Operators use a small control panel in the long face of a pallet shuttle. It shows through a window in the outer skirt, from x −105 to 73 and z 34 to 111, measured from the vehicle's middle and the rail top. The skirt's rear face is 41 mm in front of the frame plate that carries the panel. That plate has four M5 threads for it, at x −122 and 92 and z 34 and 106. Skirt flanges limit the height to z 16 to 120. The panel holds a 107 × 66 display at (14, 73) with a body 16 deep, and six 12 mm buttons at a 19 mm pitch, the first at (−95, 98), three across and two down. It also holds a snap-in rocker for an 11 × 27 opening at (−94, 52), and two sockets for 13 × 6 openings at (−66, 60) and (−66, 47). Hands, dust and cleaning wear on it. 300 a year.

The controls have to sit right behind the skirt, yet be carried by a plate 41 mm further in. A hat section does both in one piece: a face, two sides 41 deep, and two feet 18 wide on the frame plate. The skirt can then come off without touching the controls or their wiring.

I use 2 mm stainless steel 304, since the face is handled and wiped and has no paint to wear through. At 300 a year, laser cutting and four folds need no tool of their own.

The face runs from x −112 to 82 and z 24 to 116, so it overlaps the window by at least 5 mm all round and no edge shows. Behind it 39 mm stay free for the display's body and the plugs. The round holes are 12.2 for the 12 mm buttons. Each foot has two 5.5 mm holes, outside the hat, where a hexagon key reaches them from the front once the skirt is off.

The part in build123d (millimetres):

```python
"""Panel. A hat section that stands on the frame plate, right behind the skirt's window.

X runs from the vehicle's middle, and Y is the height over the rail, which the brief calls z.
The outer face lies at Z = 0, and the feet stand on the frame plate at Z = -41.
"""

from math import dist
from build123d import *

UP = (0, 0, 1)
CLEARANCE = {3: 3.4, 4: 4.5, 5: 5.5, 6: 6.6, 8: 9, 10: 11, 16: 17.5}
WIDTH = 980
SKIN, SKIN_BEND = 2, 2
SIDE_Y, SIDE_THICK = 435, 12
SIDE_OUT = SIDE_Y + SIDE_THICK
PANEL_X, PANEL_Z, PANEL_FOOT = (-112, 82), (24, 116), 18
PANEL_SCREWS = [(x, z) for x in (PANEL_X[0] - 10, PANEL_X[1] + 10) for z in (34, 106)]
DISPLAY_AT, DISPLAY_SIZE = (14, 73), (107, 66)
BUTTON_D, BUTTON_PITCH = 12, 19
BUTTONS = [(-95 + BUTTON_PITCH * column, 98 - BUTTON_PITCH * row) for row in range(2) for column in range(3)]
ROCKER_AT, ROCKER_HOLE = (-94, 52), (11, 27)
PORTS, PORT_HOLE = [(-66, 60), (-66, 47)], (13, 6)
STANDING = (Align.CENTER, Align.CENTER, Align.MIN)
CUT = Mode.SUBTRACT


def rod(d, z0, z1, places=((0, 0),), mode=Mode.ADD):
    with Locations(*[(x, y, z0) for x, y in places]):
        Cylinder(d / 2, z1 - z0, align=STANDING, mode=mode)


def slab(size, z0, z1, places=((0, 0),), radius=0, mode=Mode.ADD):
    with BuildSketch(Plane.XY.offset(z0), mode=Mode.PRIVATE) as section:
        with Locations(*places):
            RectangleRounded(*size, radius) if radius else Rectangle(*size)
    extrude(section.sketch, z1 - z0, dir=UP, mode=mode)


def window(x0, x1, y0, y1, radius=0, mode=CUT):
    with Locations(((x0 + x1) / 2, (y0 + y1) / 2)):
        size = abs(x1 - x0), abs(y1 - y0)
        RectangleRounded(*size, radius, mode=mode) if radius else Rectangle(*size, mode=mode)


PANEL_DEPTH = WIDTH / 2 - SKIN - SIDE_OUT

x0, x1 = PANEL_X
outer, inner = SKIN_BEND + SKIN, SKIN_BEND
with BuildPart() as panel:
    with BuildSketch(Plane.XZ.offset(-PANEL_Z[0])) as section:
        window(x0, x1, -PANEL_DEPTH, 0, mode=Mode.ADD)
        window(x0 - PANEL_FOOT, x1 + PANEL_FOOT, -PANEL_DEPTH, SKIN - PANEL_DEPTH, mode=Mode.ADD)
        window(x0 + SKIN, x1 - SKIN, -PANEL_DEPTH, -SKIN)
        for xs, y, radius in (((x0, x1), 0, outer), ((x0 + SKIN, x1 - SKIN), -SKIN, inner), ((x0, x1), SKIN - PANEL_DEPTH, inner), ((x0 + SKIN, x1 - SKIN), -PANEL_DEPTH, outer)):
            fillet([v for v in section.vertices() if any(dist((v.X, v.Y), (x, y)) < 1e-6 for x in xs)], radius)
    extrude(amount=PANEL_Z[1] - PANEL_Z[0], dir=(0, 1, 0))
    slab(DISPLAY_SIZE, -SKIN, 0, [DISPLAY_AT], mode=CUT)
    rod(BUTTON_D + 0.2, -SKIN, 0, BUTTONS, CUT)
    slab(ROCKER_HOLE, -SKIN, 0, [ROCKER_AT], mode=CUT)
    slab(PORT_HOLE, -SKIN, 0, PORTS, mode=CUT)
    rod(CLEARANCE[5], -PANEL_DEPTH, SKIN - PANEL_DEPTH, PANEL_SCREWS, CUT)

result = panel.part
```
